Job: carry a robot's forearm on the output of its elbow drive. A 3 mm cable goes from the elbow's hollow axis into the forearm's. 100 needed a year.

Datum: centre of the elbow flange's face, x outward (away from the drive), z up.
- Elbow flange: 38 mm across, pilot 13.9 mm, six M4 threads on a 23 mm circle, two 4 mm pins at z = ±14.5.
- Forearm twist flange: axis vertical at x = −47, face at z = −54, looking up. 25 mm across, pilot 8.9 mm, six M2.5 threads on a 15.5 mm circle, two 2.5 mm pins at 9.5 mm either side along x.
- A ring of 36 mm radius surrounds the elbow drive from x = −1 inward.
- Load at the twist flange: 9 N m with the forearm level and 2 kg in the hand, twice that in hard starts, in any direction.
- A roomy sleeve covers it; mass counts, as it swings.

Low mass and two square faces call for a light L, milled from 7075.

Each plate is only as thick as its screws and load need: 6 mm on the elbow, 5 mm on the forearm. They meet on a corner 30 mm wide and run from there to round ends of 38 and 24 mm. The weakest free section is the thin plate beside the small flange. With 18 N m it sees 18,000 / (24 × 5² / 6) = 180 MPa, against a yield near 500.

A sharp inside corner would be worse. Bending alone gives 18,000 / (30 × 5² / 6) = 144 MPa there; a sharp notch at least doubles that, to some 290 MPa, and repeated hard starts can crack it. So the inside corner has a 3 mm radius along its whole width. With it the stress rises by only about 1.3 times, to some 190 MPa, close to that in the thin plate. The cable's hole sits at z = −41, so that its edge stays 0.5 mm clear of the radius.

The lower plate's top lies 49 mm below the elbow's axis, so it passes the 36 mm ring with 13 mm to spare; the radius in the corner passes it with 12 mm.

The sleeve is roomy, so the screw heads simply stand on the plates. Sinking them would mean thicker plates.

The pilot bores, 14 and 9 mm, let the cable out of each axis. It runs down outside the elbow plate and turns in through a 9 mm hole just above the corner. The pins, with 0.02 mm of play, take shocks that might slip the screws.

The part in FreeCAD (millimetres):

```python
"""Elbow link. The origin is the brief's datum, but here x points down and z inward, to the elbow drive."""

"""Two plates at a right angle, each the "pad" of a module; it is built about the first one."""

import math
import FreeCAD as App
import Part
from FreeCAD import Vector

ELBOW_Z = 1123
FOREARM_Z = 1069
ELBOW_OUT = 47
CLEAR = {2.5: 2.9, 4: 4.5}  # ISO 273 medium
DOWEL_PLAY = 0.02


class Module:
    """The output side of a joint module. Its output face lies on z = 0."""

    def __init__(self, output, dowels, pilot_d, pad):
        self.count, self.thread, self.pcd = output
        self.dowel_d, self.dowel_at = dowels  # two, opposite each other
        self.pilot_d = pilot_d
        self.radius, self.thickness = pad


M17 = Module(output=(6, 4, 23), dowels=(4, 14.5), pilot_d=14, pad=(19, 6))
M11 = Module(output=(6, 2.5, 15.5), dowels=(2.5, 9.5), pilot_d=9, pad=(12, 5))

cove = 3  # the cove is the radius in the inside corner, which would crack if it were sharp
hole = 9
half = 15


def circle(count, pcd, turn=0.5):
    angles = [(k + turn) * math.tau / count for k in range(count)]
    return [(pcd / 2 * math.cos(a), pcd / 2 * math.sin(a)) for a in angles]


def pad_face(m):
    """The pilot bore, which the cable passes, the two dowels, and the screws into the output flange."""
    places = [(0, 0, m.pilot_d)]
    places += [(way * m.dowel_at, 0, m.dowel_d + DOWEL_PLAY) for way in (1, -1)]
    places += [(x, y, CLEAR[m.thread]) for x, y in circle(m.count, m.pcd)]
    return [Part.makeCylinder(d / 2, m.thickness + 2, Vector(x, y, -m.thickness - 1)) for x, y, d in places]


def angle_plate(m, reach, far):
    """The round end, and its tangents to the straight part along the corner."""
    a = math.atan2(half, reach) + math.acos(m.radius / math.hypot(reach, half))
    x, y, z = m.radius * math.cos(a), m.radius * math.sin(a), -m.thickness
    low, high = Vector(x, -y, z), Vector(x, y, z)
    sides = Part.makePolygon([
        low,
        Vector(reach, -half, z),
        Vector(far, -half, z),
        Vector(far, half, z),
        Vector(reach, half, z),
        high,
    ])
    end = Part.Arc(high, Vector(-m.radius, 0, z), low).toShape()
    plate = Part.Face(Part.Wire(sides.Edges + [end])).extrude(Vector(0, 0, m.thickness))
    return plate.cut(pad_face(m))


# the distances from the elbow's axis to the faces of the other plate
far = ELBOW_Z - FOREARM_Z
near = far - M11.thickness

elbow_plate = angle_plate(M17, near - cove, far)
hand_plate = angle_plate(M11, ELBOW_OUT - cove, ELBOW_OUT + M17.thickness)
hand_plate.Placement = App.Placement(Vector(far, 0, ELBOW_OUT), App.Rotation(Vector(0, 1, 0), 90))

corner = Part.makeBox(cove, 2 * half, cove, Vector(near - cove, -half, 0))
corner = corner.cut(Part.makeCylinder(cove, 2 * half + 2, Vector(near - cove, -half - 1, cove), Vector(0, 1, 0)))

link = elbow_plate.multiFuse([hand_plate, corner]).removeSplitter()
hole_x = near - cove - 0.5 - hole / 2  # clear of the cove
link = link.cut(Part.makeCylinder(hole / 2, M17.thickness + 2, Vector(hole_x, 0, -M17.thickness - 1)))

result = link
Part.show(result)
```
